A guarded filming quadcopter needs a lower hull to stand on and to hold its electronics. Datum: aircraft centre at floor level, nose to -y, z up, mm.
- Closes against a flat plate, 2.5 thick, underside z 34.5. Forward of y -45.3 the plate is open from x -12.4 to 12.4, between two prongs that end at y -70.9; only a tongue 9.4 wide, in the middle, reaches on to y -46.6. In that opening and ahead of the prongs the hull may rise to z 37. M2 screws at (±28.4, 0) end in the hull; those at (±15, ±67.7) pass on into the guards, which seat at z 33.
- Carries each guard at (±59.3, 0), z 19.5, M2.
- Propellers of 63.5 diameter turn at (±39.6, ±39.6), z 17 to 24. Keep 1.5 clear and leave the discs open.
- A transmitter 33.5 × 33.5 × 13, its corners rounded to 3 mm radius, turned 45°, enters the belly from below. A cover of 45.8 × 51.8, with a 1.2 floor from z 7.4, closes the belly after it.
- The camera, 20 wide with a lens radius of 9.4, tilts about y -61.5, z 40.2 and must stop at level.
- USB board: underside z 19.3, screws (±7.2, 71), socket mouth y 78.9.
- Receiver in the nose: pairing button at (-2.8, -69.2), pressed from below. Aerial leads pass into the guards at (±12.1, ±67), and the motors' wires leave under the plate at 45° to the keel.
- 30 N upward on any one foot.
- 10,000 a year; at most two side slides.

The propellers leave a cross-shaped space, so the hull is a cross: a keel from nose to tail and a strut to each side, with duct walls cut to a 33.5 mm radius. It is moulded in PA6, which takes knocks, with 1.2 mm walls. The cavity forms the underside and the core the tub, so only the USB opening needs a slide.

All four feet are part of the moulding. The side feet stand about 52.6 mm out on the struts and are the worst loaded. Where the strut is 8.6 mm deep, 30 N × 7.6 mm on two 1.2 mm walls gives 8 MPa. A plinth and beam under each strut add to that.

The belly opening is 46.2 × 52.2 mm, which passes the transmitter's rounded corners with about 0.5 mm each side. Two ledges at its ends seat a cover. A 1 mm rib in the chin meets the lens when it looks level.

The part in build123d (millimetres):

```python
"""Body."""

import functools
import math
from build123d import *

MOTOR_XY = 39.6                       # half the spacing of the motors
MOTORS = [(-MOTOR_XY, MOTOR_XY), (-MOTOR_XY, -MOTOR_XY), (MOTOR_XY, MOTOR_XY), (MOTOR_XY, -MOTOR_XY)]
DUCT_R = 33.5                         # 1.75 of tip gap
CORNER_X, CORNER_Y = 15, 67.7         # screws down through plate and body into the guards
WAIST_SCREW_X = 59.3
STRUT_SCREW_X = 28.4
Z_BELLY, Z_GUARD, Z_WAIST, Z_STEP, Z_RIM = 7.4, 17.5, 19.5, 21, 23.5
Z_WING, Z_PLATE, PLATE_T = 33, 34.5, 2.5
Z_TOP = Z_PLATE + PLATE_T
WALL = 1.2
DRAFT = 0.6
PLAY = 0.2                            # between mouldings
M2_CLEAR = 2.2
INSERT_D, INSERT_L, BOSS_R = 3, 3, 2.6
TAPPER_PILOT = 1.35
GUARD_END_Y = 62.7
GUARD_TAB_X = 56.6
GUARD_RELIEF_X = 61.7
HULL_ROWS = [
    (7, [(4.6, -70.2), (9, -69.8), (11.7, -69.4), (11.7, 71.7), (8.6, 78.6)]),
    (13.3, [(4.6, -72.5), (9, -72), (11.8, -71.5), (11.8, 71.8), (8.7, 78.7)]),
    (27, [(4.6, -77.4), (7.4, -76.8), (11.95, -72.3), (11.95, 71.95), (8.85, 78.85)]),
    (29.5, [(4.6, -78.9), (8.2, -78.9), (12, -73.4), (12, 72), (8.9, 78.9)]),
    (Z_PLATE, [(4.6, -79), (10.6, -79), (12.1, -77.4), (12.1, 72.1), (9, 79)])]
KEEL_LINE = [(MOTOR_XY, Z_BELLY), (61.7, 10.4), (72.5, 13.3), (82, 16)]      # (y, z), both ways
KEEL_R, KEEL_END_X, KEEL_CHAMFER = 35.2, 21, 0.7                           # the duct wall steps back under Z_STEP
KEEL_END = [(57.6, -2), (57.2, 16.5), (51.3, Z_STEP + 1)]
JOWL = [(16, [(9, -71), (11.5, -71), (11.6, -71.3), (11.4, -71.6), (9, -72.4)]), (30, [(9, -71), (11.9, -71.9), (13.3, -73.2), (13.3, -74.6), (9, -77.5)]),
        (Z_PLATE, [(9, -71), (12, -72.1), (13.8, -73.6), (13.8, -76.8), (9.5, -78.8)])]
SCOOP = [(5.9, 64.6), (8.6, 61.7), (22, 61.7), (22, 85), (5.9, 85)]
SCOOP_Z, SCOOP_LEAN = 13.8, 25
TAIL_BEVEL, BEVEL_Z, BEVEL_LEAN = [(7.7, 80.6), (13.2, 72.9), (22, 72.9), (22, 85), (7.7, 85)], 18.6, 34
BAY = [(12.1, -62), (12.1, -52), (6.2, -45.6)]                              # the camera bay overhangs the ducts
BAY_Z = 28.5
WING = [(6.2, 45), (20.3, 57, 4), (20.3, 69), (18.5, 70.9), (6.2, 70.9)]
HORN = [(10, 54), (15.2, 54), (15.2, GUARD_END_Y - PLAY), (10, GUARD_END_Y - PLAY)]
STRUT_END_X, STRUT_STEP_X = GUARD_RELIEF_X - PLAY, GUARD_TAB_X - PLAY
STRUT_UNDER = [(24.3, Z_BELLY), (31.2, Z_GUARD), (STRUT_END_X, Z_GUARD)]
STRUT_TOP = [(STRUT_STEP_X - 0.1, 22), (53, 22.6), (44.8, 26.2), (31.3, Z_PLATE)]
STRUT_BEAMS = [(4.9, [(27, 11.4), (29.4, 11.4), (32.2, 15.5), (53, 15.5)]), (2.4, [(26.6, 11.2), (53, 11.2)])]     # half width and underside of plinth and beam
STRUT_ROOM_X, RIB_T = 55.1, 0.9
SIDE_FOOT_TIP = [(50.8, -5.7), (54.5, -6.7), (54.5, 6.7), (50.8, 5.7)]
SIDE_FOOT_ROOT = [(49.8, -7.3), (56.3, -10.2), (56.3, 10.2), (49.8, 7.3)]
SIDE_FOOT_CORE = [(2.4, [(51.9, -4.8), (53.6, -5.3), (53.6, 5.3), (51.9, 4.8)]), (19, [(51, -6.2), (55, -8.2), (55, 8.2), (51, 6.2)])]
END_FOOT = [(0, [(2, 53.7, 1.2), (3.5, 55.9, 1.4), (1.2, 58.7, 1)]), (11, [(2.7, 43.5, 2), (6.8, 56.6, 2.4), (2.5, 61.6, 1.6)])]
END_FOOT_CORE = [(1.6, [(1.1, 53.8), (2.4, 55.9), (0.6, 57.8)]), (13, [(1.7, 43.8), (5.6, 56.5), (1.7, 60.6)])]
CHIN_NOTCH = [(7.9, 30), (10.9, 33.6), (11, 38)]                            # (x, z)
BIND_WINDOW = (8, 2.6)
BIND_R = 0.6
BIND_Y = -69.3
CHIN_STRIP_W = 7.6                                                          # a sunk band down the middle of the chin
NOSE_PANEL, PANEL_DEPTH = [(3.4, -68.4), (3.4, -63.5), (1.8, -61.9)], 0.3
AERIAL_SLOT, AERIAL_SLOT_Z = [(10.2, 65), (14, 65), (14, 69), (10.2, 69)], 19
PORT = [(5.6, 16.6), (5.6, 24.3), (2.6, 26.8), (2.6, 31)]                   # (x, z) of the service opening
WIRE_NOTCH_W, WIRE_NOTCH_Z = 4.4, 30.1
SERVICE_SCREW, SERVICE_Z, SMALL_BOSS_R = (7.2, 71), 19.3, 1.9
BELLY_X, BELLY_Y = 23, 26
LEDGE = (9, 2.8)                                                           # the cover's ends seat on two ledges of the body
SPINE_END = [(4.7, -46.6), (4.7, -45.3), (6, -45.3)]
PIVOT_Z = 40.2
LENS_R = 9.4
STOP_T = 1                                                                 # the rib in the chin that stops the tilt at level


def paired(half):
    """A right half outline and its mirror image about x = 0."""
    return [*half, *[(-p[0], *p[1:]) for p in reversed(half)]]


def flipped(points, sx=1, sy=1):
    return [(sx * p[0], sy * p[1], *p[2:]) for p in points]


def grown(points, grow):
    """The corners of an outline after its sides have moved outward by grow."""
    n = len(points)
    turn = math.copysign(1, sum(points[i - 1][0] * points[i][1] - points[i][0] * points[i - 1][1] for i in range(n)))
    out = []
    for i, p in enumerate(points):
        here = Vector(p[:2])
        a, b = (here - Vector(points[i - 1][:2])).normalized(), (Vector(points[(i + 1) % n][:2]) - here).normalized()
        corner = here + Vector(a.Y + b.Y, -a.X - b.X) * (turn * grow / (1 + a.dot(b)))
        radius = p[2] + grow * turn * math.copysign(1, a.cross(b).Z) if len(p) > 2 else 0
        out.append((corner.X, corner.Y, max(radius, 0.1)) if len(p) > 2 else (corner.X, corner.Y))
    return out


def outline(points, z=0):
    """A closed wire at height z; a corner with a third number is rounded."""
    stops = []
    for i, p in enumerate(points):
        here = Vector(p[0], p[1], z)
        a, b = ((Vector(q[0], q[1], z) - here).normalized() for q in (points[i - 1], points[(i + 1) % len(points)]))
        half, radius = math.radians(a.get_angle(b)) / 2, p[2] if len(p) > 2 else 0
        run = radius / math.tan(half)
        stops.append((here + a * run, here + (a + b).normalized() * (radius / math.sin(half) - radius) if radius else None, here + b * run))
    edges = []
    for (start, middle, end), (following, _, _) in zip(stops, stops[1:] + stops[:1]):
        edges += [Edge.make_three_point_arc(start, middle, end)] if middle else []
        edges.append(Edge.make_line(end, following))
    return Wire(edges)


def faceted(rows):
    """A solid of flat facets through rows of (z, corners)."""
    rings = [[Vector(p[0], p[1], z) for p in corners] for z, corners in rows]
    patches = [rings[0], rings[-1]]
    for low, high in zip(rings, rings[1:]):
        for i in range(len(low)):
            a, b, c, d = low[i - 1], low[i], high[i], high[i - 1]
            if abs((b - a).cross(c - a).normalized().dot(d - a)) < 1e-7:
                patches.append([a, b, c, d])
            else:
                patches += [[a, b, c], [a, c, d]] if a.X + b.X > 0 else [[a, b, d], [b, c, d]]
    return Solid(Shell([Face(Wire.make_polygon(p)) for p in patches])).fix().clean()


def symmetric(rows, grow=0, lift=0):
    """A faceted solid from the right halves of its rows."""
    return faceted([(z + lift, grown(paired(half), grow)) for z, half in rows])


def tapered(points, z0, z1, angle=0.0, grow=0.0, at=None):
    """An outline drawn from z0 to z1. Its sides lean outward by angle on the way up, and are true to size at height at."""
    slope, at = math.tan(math.radians(angle)), z0 if at is None else at
    rows = [(z, grown(points, grow + slope * (z - at))) for z in (z0, z1)]
    if all(len(p) == 2 for p in points):
        return faceted(rows)
    if not angle:
        return Solid.extrude(Face(outline(rows[0][1], z0)), (0, 0, z1 - z0))
    return Solid.make_loft([outline(corners, z) for z, corners in rows], ruled=True)


def rectangle(x, y, width, length):
    return [(x - width / 2, y - length / 2), (x + width / 2, y - length / 2), (x + width / 2, y + length / 2), (x - width / 2, y + length / 2)]


def along_y(profile, y0=-100, y1=100):
    """An (x, z) profile drawn from y0 to y1."""
    return Solid.extrude(Plane.XZ.offset(-y0) * Face(outline(profile)), (0, y1 - y0, 0))


def along_x(profile, x0=-100, x1=100):
    """A (y, z) profile drawn from x0 to x1."""
    return Solid.extrude(Plane.YZ.offset(x0) * Face(outline(profile)), (x1 - x0, 0, 0))


def post(x, y, radius, z0, z1, angle=0.0, at=None, seam=0):
    """An upright round; its side leans outward by angle on the way up."""
    slope, at = math.tan(math.radians(angle)), z0 if at is None else at
    place = Plane((x, y, z0), x_dir=Vector(1, 0, 0).rotate(Axis.Z, seam), z_dir=(0, 0, 1))
    if not angle:
        return Solid.make_cylinder(radius, z1 - z0, place)
    return Solid.make_cone(radius + slope * (z0 - at), radius + slope * (z1 - at), z1 - z0, place)


SIDES = (1, -1)
QUARTERS = [(sx, sy) for sx in SIDES for sy in SIDES]


def ducts(radius, z1=45):
    return [post(x, y, radius, -1, z1, -DRAFT, at=Z_STEP, seam=math.degrees(math.atan2(y, x))) for x, y in MOTORS]


def keel_steps(inset):
    """Under Z_STEP the duct walls stand back along belly and keel."""
    limit = tapered(rectangle(0, 0, 2 * (KEEL_END_X + inset), 4 * MOTOR_XY), -4, 30, -DRAFT, at=Z_STEP) & along_x(grown(paired(KEEL_END), inset))
    return [duct & limit for duct in ducts(KEEL_R + inset, Z_STEP + inset)]


def over_keel(lift):
    line = [(y, z + lift) for y, z in KEEL_LINE]
    return along_x(paired([*line, (KEEL_LINE[-1][0], 60)]))


def scoops(inset):
    """The keel narrows toward both ends, and the tail's lower corners are bevelled."""
    bevels = [tapered(flipped(TAIL_BEVEL, side), 12, BEVEL_Z + inset, -BEVEL_LEAN, 1.2 * inset, at=BEVEL_Z) for side in SIDES]
    return [tapered(flipped(SCOOP, sx, sy), 6, SCOOP_Z + inset, -SCOOP_LEAN, 0.8 * inset, at=SCOOP_Z + inset) for sx, sy in QUARTERS] + bevels


def strut_profile():
    end = [(STRUT_END_X + 0.02, Z_WAIST), (STRUT_STEP_X, Z_WAIST)]
    return paired([*STRUT_UNDER, *end, *STRUT_TOP])


@functools.cache
def hull():
    with BuildPart() as outer:
        add(symmetric(HULL_ROWS))
        add([tapered(flipped(HORN, sx, sy), 7, Z_PLATE, DRAFT, at=Z_GUARD) for sx, sy in QUARTERS])
        add(over_keel(0), mode=Mode.INTERSECT)
        add(scoops(0), mode=Mode.SUBTRACT)
        add(along_y(strut_profile(), -MOTOR_XY, MOTOR_XY))
        add(ducts(DUCT_R), mode=Mode.SUBTRACT)
        add(keel_steps(0), mode=Mode.SUBTRACT)
    return outer.part


@functools.cache
def hull_room():
    rows = [*HULL_ROWS, (Z_TOP + 2, HULL_ROWS[-1][1])]
    with BuildPart() as room:
        add(symmetric(rows, -WALL))
        floor = [(x - WALL / 2, z + WALL) for x, z in STRUT_UNDER[:2]]
        add(along_y(paired([*floor, (STRUT_ROOM_X, Z_GUARD + WALL), (STRUT_ROOM_X + 0.2, Z_TOP + 2)]), -MOTOR_XY, MOTOR_XY))
        add(over_keel(WALL), mode=Mode.INTERSECT)
        add(scoops(WALL), mode=Mode.SUBTRACT)
        add(ducts(DUCT_R + WALL), mode=Mode.SUBTRACT)
        add(keel_steps(WALL), mode=Mode.SUBTRACT)
    return room.part


def belly_opening(grow=0.0):
    return tapered(rectangle(0, 0, 2 * BELLY_X, 2 * BELLY_Y), 0, Z_STEP, -DRAFT, grow, at=Z_BELLY)


def belly_ledges(top):
    return [tapered(rectangle(0, side * BELLY_Y, *LEDGE), Z_BELLY + WALL, top) for side in SIDES]


def strut_beams(sx, inset):
    """Under each strut a plinth and a beam run from the belly to the foot; with an inset, their hollows."""
    beams = []
    for half, under in STRUT_BEAMS:
        profile = [(sx * (x - inset / 2), z + inset) for x, z in under]
        top = Z_GUARD + 0.5 + inset
        side = along_y([*profile, (profile[-1][0] + sx * 0.3, top), (profile[0][0] - sx * 0.3, top)])
        beams.append(side & tapered(rectangle(0, 0, 200, 2 * (half - inset)), 5, 25, DRAFT, at=under[-1][1]))
    return beams


@functools.cache
def body_room():
    """All that the body's core forms: tub, camera bay, the insides of the feet and the notches in the rim."""
    with BuildPart() as room:
        add(hull_room())
        add(tapered(paired(BAY), BAY_Z + WALL, Z_TOP + 2, DRAFT, -WALL - 0.05, at=Z_PLATE))
        for side in SIDES:
            add(symmetric([(z, flipped(half, sy=side)) for z, half in END_FOOT_CORE]))
            add(faceted([(z, flipped(corners, side)) for z, corners in SIDE_FOOT_CORE]))
            add(strut_beams(side, WALL))
            add(tapered(rectangle(side * STRUT_SCREW_X, 0, RIB_T, 20), 10, Z_PLATE - 4, -DRAFT, at=Z_PLATE - 4), mode=Mode.SUBTRACT)
            add(post(side * STRUT_SCREW_X, 0, BOSS_R, 10, Z_PLATE, -DRAFT, at=Z_PLATE, seam=30), mode=Mode.SUBTRACT)
            add(post(side * STRUT_SCREW_X, 0, INSERT_D / 2, Z_PLATE - INSERT_L, Z_TOP))
            add(post(side * STRUT_SCREW_X, 0, 1.15, 13.8, Z_TOP, DRAFT))
            add(post(side * SERVICE_SCREW[0], SERVICE_SCREW[1], SMALL_BOSS_R, SCOOP_Z, SERVICE_Z, -DRAFT), mode=Mode.SUBTRACT)
            add(post(side * SERVICE_SCREW[0], SERVICE_SCREW[1], TAPPER_PILOT / 2, SCOOP_Z + 1, SERVICE_Z + 1))
        add(along_y(paired(CHIN_NOTCH), -85, -74))
        low = PIVOT_Z - LENS_R                                            # the lens rests on this rib when it looks level
        add(along_x([(-78, 29.6), (-76.2, low), (-73.6, low), (-73.3, 16), (-78, 16)]) & tapered(rectangle(0, -75, STOP_T, 10), 15, 32, -DRAFT, at=low), mode=Mode.SUBTRACT)
        add(belly_ledges(Z_BELLY + 2 * WALL), mode=Mode.SUBTRACT)
        for angle in range(45, 360, 90):                                  # the motors' wires pass out under the plate
            add(tapered(rectangle(MOTOR_XY * math.sqrt(2) - DUCT_R, 0, 6, WIRE_NOTCH_W), WIRE_NOTCH_Z, Z_TOP, 2).rotate(Axis.Z, angle))
    return room.part


def body_underside_cuts():
    """Openings that the body's cavity forms."""
    slots = [tapered(flipped(AERIAL_SLOT, sx, sy), 10, AERIAL_SLOT_Z, -DRAFT) for sx, sy in QUARTERS]
    window = tapered([(*corner, BIND_R) for corner in rectangle(0, BIND_Y, *BIND_WINDOW)], 8, SCOOP_Z + 1, -DRAFT)
    panel = tapered(paired(NOSE_PANEL), 8, 14) - over_keel(PANEL_DEPTH)
    return [belly_opening(PLAY / 2) - belly_ledges(Z_STEP + 1), window, panel, *slots]


def service_port():
    return along_y(paired(PORT), 76, 95)


def tail_strip():
    """A shallow recess runs from the service opening to the rim."""
    half, top = PORT[-1]
    return tapered(rectangle(0, HULL_ROWS[-1][1][-1][1] - PANEL_DEPTH + 2, 2 * half, 4), top, Z_TOP, DRAFT)


def chin_strip():
    face = [(half[0][1], z) for z, half in HULL_ROWS[1:4]]
    floor = [(face[0][0] - 0.1, face[0][1]), (face[1][0] + PANEL_DEPTH, face[1][1]), (face[2][0] + PANEL_DEPTH, CHIN_NOTCH[0][1] + 0.1)]
    return along_x([*floor, (-85, floor[-1][1]), (-85, floor[0][1])], -CHIN_STRIP_W / 2, CHIN_STRIP_W / 2)


def keel_chamfers():
    """The keel's edges are bevelled along each duct: level beside the belly, and then up its slope."""
    (y0, z0), (y1, z1) = KEEL_LINE[:2]
    cone = post(0, 0, KEEL_R + KEEL_CHAMFER, -0.2, 1, -45, at=0)
    cones = [Pos(MOTOR_XY, y0, z0) * Rot(slope, 0, 0) * cone for slope in (0, math.degrees(math.atan2(z1 - z0, y1 - y0)))]
    cuts = [cut & tapered(rectangle(7, (BELLY_Y + KEEL_END[0][0]) / 2, 12, KEEL_END[0][0] - BELLY_Y - 0.1), 5, 15) for cut in cones]
    return [piece.rotate(Axis.Z, angle) for cut in cuts for piece in (cut, cut.mirror(Plane.YZ)) for angle in (0, 180)]


@functools.cache
def make_body():
    with BuildPart() as body:
        add(hull())
        add(tapered(paired(BAY), BAY_Z, Z_PLATE, DRAFT, -0.05, at=Z_PLATE))
        add(tapered(paired([*HULL_ROWS[-1][1][:3], *BAY[1:]]), Z_PLATE, Z_TOP))                # the cradle rises between the plate's prongs
        add(tapered(rectangle(0, BAY[2][1], 2 * (SPINE_END[0][0] + PLAY), 4), Z_PLATE, Z_TOP + 1), mode=Mode.SUBTRACT)
        for side in SIDES:
            add(tapered(paired(flipped(WING, sy=side)), Z_WING, Z_PLATE))
            add(Solid.make_loft([outline(paired(flipped(half, sy=side)), z) for z, half in END_FOOT], ruled=True))
            add(faceted([(0, flipped(SIDE_FOOT_TIP, side)), (Z_GUARD, flipped(SIDE_FOOT_ROOT, side))]))
            add(strut_beams(side, 0))
            add(faceted([(z, flipped(corners, side)) for z, corners in [*JOWL, (Z_TOP, JOWL[-1][1])]]))
        add([chin_strip(), *keel_chamfers()], mode=Mode.SUBTRACT)
        add(body_room(), mode=Mode.SUBTRACT)
        add(body_underside_cuts(), mode=Mode.SUBTRACT)
        add([service_port(), tail_strip()], mode=Mode.SUBTRACT)
        for side in SIDES:
            add(post(side * WAIST_SCREW_X, 0, M2_CLEAR / 2, Z_GUARD - 1, Z_RIM), mode=Mode.SUBTRACT)
        add([post(sx * CORNER_X, sy * CORNER_Y, M2_CLEAR / 2, Z_WING - 1, Z_TOP) for sx, sy in QUARTERS], mode=Mode.SUBTRACT)
    return body.part


result = make_body()
```
